This cap closes a 50.8 mm air cylinder and brakes its piston. Datum: the inner face, where the tube ends; z points outward.

- The piston lands at z = -6. Its 12 mm spear then reaches z = 13.
- A floating seal for a 20 x 7 groove closes round the spear. Trapped air must then leave only past an adjusting needle.
- Needle, from the -y side: collar 8.8, head 7.9 with a 6 x 1.2 O-ring, 1/4-28 thread, cone from 3 down to 1.6. A 9 x 0.8 bore circlip keeps it in.
- Tube O-ring: 47.5 x 1.8.
- Port: 1/4-18 NPTF, toward +x.
- Four 5/16 inch rods on a 46.7 square, 6.3 kN each, end at z = 34.1 and carry 6.75 nuts.
- The next cap's axis is 63.5 away, toward +y.

Peak pressure 50 bar. 800 a year.

Air needs two ways out: a wide one for most of the stroke and a throttled one at its end. The wide one is a 13 mm passage on the axis, met by the port's drilling. The seal's groove, 20 mm across and 7 mm wide, starts 2 mm behind the spigot's face, so the spear closes this way before the piston lands.

The other starts as a 2.5 mm hole in the spigot's face, outside the seal. It leads to the needle's bore and through a 2.4 mm orifice into the port. The needle's cone seats on that orifice. A 30 degree ramp leads its O-ring into the 8 mm bore, and a groove near the mouth takes the circlip.

The cap is milled from 6061-T6, 63.3 mm square and 24.6 mm thick, which leaves 0.2 mm to the next cap and room for the nuts. A 50.7 mm spigot carries the tube's O-ring in a two-walled groove. The port's taper is cut with a thread mill.

CAD program (FreeCAD, mm):

```python
"""Right cushion cap. A plain cap with a groove for the floating cushion seal, and a bypass that the needle throttles from the -y side."""

import math
import FreeCAD as App
import Part
from FreeCAD import Vector

NEEDLE_THREAD_D, NEEDLE_DRILL_D = 6.35, 5.45  # 1/4-28 UNF
PORT_ROOT_D = 13.45
PORT_DEPTH = 12
PIPE_TAPER = 16  # 1 in so many, on the diameter
PORT_THREAD_D = PORT_ROOT_D - PORT_DEPTH / PIPE_TAPER  # cut on its taper; drawn plain at its small end
PORT_DRILL_D = 10.7
SINK = 0.3  # lead-in at the mouth of a tapped hole
EDGE = 0.4  # broken edges
LEAD_IN = 0.5
ROD_SQUARE = 46.7
NEEDLE_CLIP_GROOVE_D, NEEDLE_CLIP_SLOT = 9.4, 0.9
CAP_W, CAP_T = 63.3, 24.6
ROD_HOLE_D = 8.4
SPIGOT_D, SPIGOT_H = 50.7, 6  # centres the tube and stops the piston
SPIGOT_GROOVE_Z, SPIGOT_GROOVE_W, SPIGOT_GROOVE_D = 1.6, 2.4, 48  # for the tube's O-ring, from the spigot's end
PORT_Z, PORT_MOUTH_D = CAP_T / 2, 14.2  # the port is on the +x side
PASSAGE_D, PASSAGE_DEPTH = 13, 18.5
PORT_DRILL_DEPTH = 29  # into the air passage
CUSHION_MOUTH_D = 17
CUSHION_GROOVE_Z, CUSHION_GROOVE_W, CUSHION_GROOVE_D = 2, 7, 20  # the cushion seal floats in it; from the spigot's end
NEEDLE_OFFSET, NEEDLE_Z = 7, 15.1
NEEDLE_MOUTH_D = 9
NEEDLE_MOUTH_DEPTH, NEEDLE_CLIP_DEPTH = 5.5, 0.9
NEEDLE_BORE_D, NEEDLE_BORE_DEPTH = 8, 11.8  # its floor stops a forced needle half a turn past the seat
NEEDLE_RAMP = 30  # degrees, from the mouth into the O-ring's bore
NEEDLE_TAP_DEPTH, NEEDLE_SEAT_DEPTH = 19.2, 22.5
ORIFICE_D, ORIFICE_DEPTH = 2.4, 29
BYPASS_D, BYPASS_FROM_SIDE = 2.5, 20.7
X, Y, Z = Vector(1, 0, 0), Vector(0, 1, 0), Vector(0, 0, 1)


def lead_in(d, mouth, into, size=LEAD_IN):
    """The cutter for a 45 degree mouth on a hole."""
    return Part.makeCone(d / 2 + size, d / 2, size, mouth, into)


def seal_ramp(d, across, along, mouth, into):
    """The cutter for a slender mouth for a seal on a bore."""
    return Part.makeCone(d / 2 + across, d / 2, along, mouth, into)


def half_section(points):
    """The closed (radius, z) outline of a turned piece."""
    corners = [Vector(r, 0, z) for r, z in points]
    return Part.Face(Part.makePolygon(corners + corners[:1]))


def make_plain_cap():
    """The inner face lies on z = 0 with the spigot below it, and the port opens toward +x."""
    spigot_r, groove_r = SPIGOT_D / 2, SPIGOT_GROOVE_D / 2
    groove_end = SPIGOT_GROOVE_Z + SPIGOT_GROOVE_W
    spigot = [(0, 0), (spigot_r - LEAD_IN, 0), (spigot_r, LEAD_IN), (spigot_r, SPIGOT_GROOVE_Z), (groove_r, SPIGOT_GROOVE_Z),
              (groove_r, groove_end), (spigot_r, groove_end), (spigot_r, SPIGOT_H), (0, SPIGOT_H)]
    cap = Part.makeBox(CAP_W, CAP_W, CAP_T, Vector(-CAP_W / 2, -CAP_W / 2, 0))
    cap = cap.makeChamfer(EDGE, cap.Edges)
    section = half_section([(r, z - SPIGOT_H) for r, z in spigot])
    cap = cap.fuse(section.revolve(Vector(0, 0, 0), Z, 360)).removeSplitter()

    cutters = [Part.makeCylinder(PASSAGE_D / 2, SPIGOT_H + PASSAGE_DEPTH, Vector(0, 0, -SPIGOT_H))]
    for x in (-ROD_SQUARE / 2, ROD_SQUARE / 2):
        for y in (-ROD_SQUARE / 2, ROD_SQUARE / 2):
            rod = Vector(x, y, 0)
            cutters += [Part.makeCylinder(ROD_HOLE_D / 2, CAP_T, rod), lead_in(ROD_HOLE_D, rod, Z)]
    port = Vector(CAP_W / 2, 0, PORT_Z)  # 1/4-18 NPTF port
    cutters += [
        Part.makeCylinder(PORT_THREAD_D / 2, PORT_DEPTH, port, -X),
        lead_in(PORT_THREAD_D, port, -X, (PORT_MOUTH_D - PORT_THREAD_D) / 2),
        Part.makeCylinder(PORT_DRILL_D / 2, PORT_DRILL_DEPTH, port, -X),
    ]
    for cutter in cutters:
        cap = cap.cut(cutter)
    return cap


cap = make_plain_cap()

spigot_end = Vector(0, 0, -SPIGOT_H)
cutters = [
    Part.makeCylinder(CUSHION_MOUTH_D / 2, CUSHION_GROOVE_Z, spigot_end),
    lead_in(CUSHION_MOUTH_D, spigot_end, Z),
    Part.makeCylinder(CUSHION_GROOVE_D / 2, CUSHION_GROOVE_W, spigot_end + Z * CUSHION_GROOVE_Z),
]

needle = Vector(NEEDLE_OFFSET, -CAP_W / 2, NEEDLE_Z)
for d, depth in ((NEEDLE_MOUTH_D, NEEDLE_MOUTH_DEPTH), (NEEDLE_BORE_D, NEEDLE_BORE_DEPTH), (NEEDLE_THREAD_D, NEEDLE_TAP_DEPTH),
                 (NEEDLE_DRILL_D, NEEDLE_SEAT_DEPTH), (ORIFICE_D, ORIFICE_DEPTH)):
    cutters.append(Part.makeCylinder(d / 2, depth, needle, Y))
step = (NEEDLE_MOUTH_D - NEEDLE_BORE_D) / 2
cutters += [
    lead_in(NEEDLE_MOUTH_D, needle, Y, SINK),
    Part.makeCylinder(NEEDLE_CLIP_GROOVE_D / 2, NEEDLE_CLIP_SLOT, needle + Y * NEEDLE_CLIP_DEPTH, Y),
    seal_ramp(NEEDLE_BORE_D, step, step / math.tan(math.radians(NEEDLE_RAMP)), needle + Y * NEEDLE_MOUTH_DEPTH, Y),
]

bypass = Vector(NEEDLE_OFFSET, BYPASS_FROM_SIDE - CAP_W / 2, -SPIGOT_H)
cutters.append(Part.makeCylinder(BYPASS_D / 2, SPIGOT_H + NEEDLE_Z, bypass))

for cutter in cutters:
    cap = cap.cut(cutter)

result = cap
Part.show(result)
```
